The flat rear plate of a vacuum chamber would bulge inward under the atmosphere. Two upright ribs on its outside are to hold it.

- Plate: 304 stainless, 3.42 thick, 351.8 high outside. The chamber's floor and roof support it 345 apart.
- The ribs are centred 70 to each side of the middle. Each carries a strip 146 wide: 0.101 MPa × 146 = 14.7 N/mm.
- A lagging board rests on the ribs, 20 from the plate.
- At mid-height each rib takes a welded 5 mm pin that holds the board.
- The chamber runs hot, with walls up to 265 °C, and cools after every batch.
- 1200 ribs a year.

Only 20 mm of height is available, so the rib has to make the plate work with it. It is a channel, 50 wide and 20 high, folded from 3.04 mm sheet and welded with its open side to the plate. Together they form a closed box.

Counted as free to turn at its ends, the rib carries 14.7 × 345² ÷ 8 = 219 N·m. With just the 50 mm of plate beneath it, the box has a modulus of about 2750 mm³, so it sees 219 000 ÷ 2750 = 80 MPa. The channel alone, at about 590 mm³, would see 371 MPa. The welds to the plate therefore matter as much as the section, and both are to be proved hot.

The heat sets the width: at 265 °C 304 can yield at about 115 MPa, 35 more than the box sees. A rib 30 wide would be too weak: with 30 mm of plate its box has about 1670 mm³ and would see 131 MPa, 16 over the yield. Even with the whole 146 strip of plate counted in, it would see about 110 MPa, which leaves no margin.

The rib is 351.8 long, the plate's full height, so its ends stand over floor and roof and pass the load straight into them. The flat web carries the lagging and its pin.

It is 304 like the plate, so both expand alike, and is laser-cut, folded, TIG-welded and passivated.

CAD program (FreeCAD, mm):

```python
"""Back rib, laid along x about its middle. The web's outer face is z = 0; the open side, at z = -20, goes to the plate."""

import FreeCAD as App
import Part
from FreeCAD import Vector

T_RIB = 3.04
T_WALL = 3.42
CHAMBER_HEIGHT = 345
WALL_Z = CHAMBER_HEIGHT / 2 + T_WALL
RIB_WIDTH = 50
RIB_HEIGHT = 20


def rounded_block(width, top, radius):
    """A block along x from z = -RIB_HEIGHT up to top, with its two long upper edges rounded."""
    length = 2 * WALL_Z
    block = Part.makeBox(length, width, top + RIB_HEIGHT, Vector(-WALL_Z, -width / 2, -RIB_HEIGHT))
    edges = [e for e in block.Edges
             if abs(e.Length - length) < 1e-6 and abs(e.CenterOfMass.z - top) < 1e-6]
    return block.makeFillet(radius, edges)


# A sheet with its outer face on z = 0, folded down along its two long edges
outside = rounded_block(RIB_WIDTH, 0, 2 * T_RIB)
inside = rounded_block(RIB_WIDTH - 2 * T_RIB, -T_RIB, T_RIB)
rib = outside.cut(inside)

result = rib
Part.show(result)
```
